A crawler's front idler turns on a fixed shaft held by a sliding block at each end. Please design the shaft.

From the idler's middle, on both sides: a bronze bush from 18 to 75.7 mm, backed by the idler's hub only as far as 52 mm, with a 40 mm bore that closes by about 0.06 mm when pressed in. Then the block, whose inner face lies at 76 mm and whose outer face lies at 113.5 mm, with a 32 mm bore. An upright 10 mm spring pin crosses bore and shaft at 96 mm. The shaft must not stand out of the block, since the frame's wall is 1.5 mm away.

The idler runs in oil, which must not leak through the blocks; O-rings of 27 × 2.5 mm are in stock. When the track hits a boulder, the idler is pushed straight back with 139 kN. Yearly need: 200.

The blow decides the material. Each bush presses with 69.5 kN about 35 mm out, and the block resists about 95 mm out: 69.5 kN × 60 mm = 4.2 kNm, or 671 MPa in the journal. Quenched and tempered 42CrMo4 yields at about 650 MPa, so a full blow may leave a slight bend, but only 6.9 kNm would fold the shaft. C45 would fold at about 3.9 kNm.

The journal is 39.85 mm thick, which leaves 0.09 mm for the oil once the bushes have closed. At 76 mm it steps down to 31.92 mm stubs that slip into the blocks, and the shoulders set the blocks' distance. The shaft is 224 mm long and ends 1.5 mm inside the blocks.

The grooves, 3.3 mm wide, squeeze the 2.5 mm cord by a fifth. The pin holes stand upright, so under the backward blow they lie where the bending stress is lowest. It is turned from bar, and the pin holes are drilled.

The part in CadQuery (millimetres):

```python
"""Idler shaft. Z runs along it from the idler's middle, and Y stands upright."""

import cadquery as cq

ENDS = (-1, 1)  # of a symmetric thing
JOURNAL_D, JOURNAL_PLAY, JOURNAL_END = 40, 0.15, 76  # 0.09 of the play is left once the bush is pressed in
STUB_D = 32
AXLE_END = 112
AXLE_PIN_U = 96
SLIP = 0.08
O_RING_U = 82
O_RING_GROOVE_D = 28
O_RING_GROOVE_W = 3.3
LEAD_IN = 1
SPRING_PIN_D = 10


def both_ends(half):
    """A turned outline (r, z) and its mirror image about z = 0."""
    return [*((r, -z) for r, z in reversed(half)), *half]


JOURNAL_R, STUB_R = (JOURNAL_D - JOURNAL_PLAY) / 2, (STUB_D - SLIP) / 2
AXLE = [(JOURNAL_R, JOURNAL_END - LEAD_IN), (JOURNAL_R - 0.5, JOURNAL_END), (STUB_R, JOURNAL_END), (STUB_R, AXLE_END - LEAD_IN), (STUB_R - LEAD_IN, AXLE_END)]

shaft = (
    cq.Workplane("XZ")
    .polyline(both_ends([*AXLE, (0, AXLE_END)]))
    .close()
    .revolve(360, (0, 0), (0, 1))
)

for e in ENDS:
    groove = (
        cq.Workplane("XY", origin=(0, 0, e * O_RING_U - O_RING_GROOVE_W / 2))
        .circle(JOURNAL_D / 2)
        .circle(O_RING_GROOVE_D / 2)
        .extrude(O_RING_GROOVE_W)
    )
    shaft = shaft.cut(groove)

pins = (
    cq.Workplane("XZ")
    .pushPoints([(0, e * AXLE_PIN_U) for e in ENDS])
    .circle(SPRING_PIN_D / 2)
    .extrude(JOURNAL_D, both=True)
)

result = shaft.cut(pins)
```
